The connector box of a classroom robot has a peephole in its left wall for a look at the backup cells, and this part closes it to IP30. The hole is a level slot, 25 by 14 mm with round ends; from its centre, three M3 threads lie 19.5 mm ahead and 7 mm down, 19.5 mm ahead and 41 mm up, and 19.5 mm behind and 7 mm down. The wall is flat from the front seam, 27.9 mm ahead, to the rear edge, 29.1 mm behind, and up to 48 mm above, but the roof cuts off its upper rear corner at 34°, down to 28 mm above the centre at the rear edge. It is visible, carries no load, and is made 1,500 times a year.

The wall is flat and nothing loads the cover, so I use a plain plate of 1.5 mm mild steel. The laser cuts any outline without a tool, and paint suits a visible face.

The three threads set its size. With 5 to 6 mm from each screw's centre to the edge, the plate becomes 51 mm wide and 59 mm high, and it overlaps the peephole by at least 5 mm all round.

A full rectangle would stick out past the sloping roof. The upper rear corner is therefore cut off nearly parallel to it, about 3 mm inside the edge. No screw is lost there, as the three threads leave that corner free.

The holes are Ø3.4 mm for M3, and the corners are rounded to 3 mm so that they don't catch hands.

The model, in build123d:

```python
"""Box side plate. x runs forward and y up, with the peephole's centre at (-117.5, 86); the outer face is z = 0."""

import math
from build123d import *

CLEAR = {2.5: 2.9, 3: 3.4, 4: 4.5, 5: 5.5, 8: 9}


def polar(r, angle, about=(0, 0)):
    return about[0] + r * math.cos(math.radians(angle)), about[1] + r * math.sin(math.radians(angle))


FLOOR_T = 1.5
SIDE_PLATE = [(-95, 77, 3), (-95, 130, 3), (-113, 130, 3), (-140, 111, 3), (-140, 77, 3)]
SIDE_SCREWS = [(-98, 79), (-98, 127), (-137, 79)]


def outline(circles, grow=0):
    """The face that a taut band round the circles encloses."""
    circles = [(u, v, r + grow) for u, v, r in circles]
    if len(circles) == 1:
        return Face(Wire.make_circle(circles[0][2], Plane(origin=circles[0][:2])))
    pairs = list(zip(circles, circles[1:] + circles[:1]))
    normals = [math.degrees(math.atan2(b[1] - a[1], b[0] - a[0]) - math.acos((a[2] - b[2]) / math.dist(a[:2], b[:2]))) for a, b in pairs]
    edges = []
    for k, (a, b) in enumerate(pairs):
        wrap = (normals[k] - normals[k - 1]) % 360 - 360 * (a[2] < 0)
        edges.append(Edge.make_three_point_arc(*[polar(a[2], normals[k] - wrap * f, a) for f in (1, 0.5, 0)]))
        edges.append(Edge.make_line(polar(a[2], normals[k], a), polar(b[2], normals[k], b)))
    return Face(Wire(edges))


with BuildPart() as plate:
    with BuildSketch():
        add(outline(SIDE_PLATE))
        with Locations(*SIDE_SCREWS):
            Circle(CLEAR[3] / 2, mode=Mode.SUBTRACT)
    extrude(amount=FLOOR_T)

result = plate.part
```
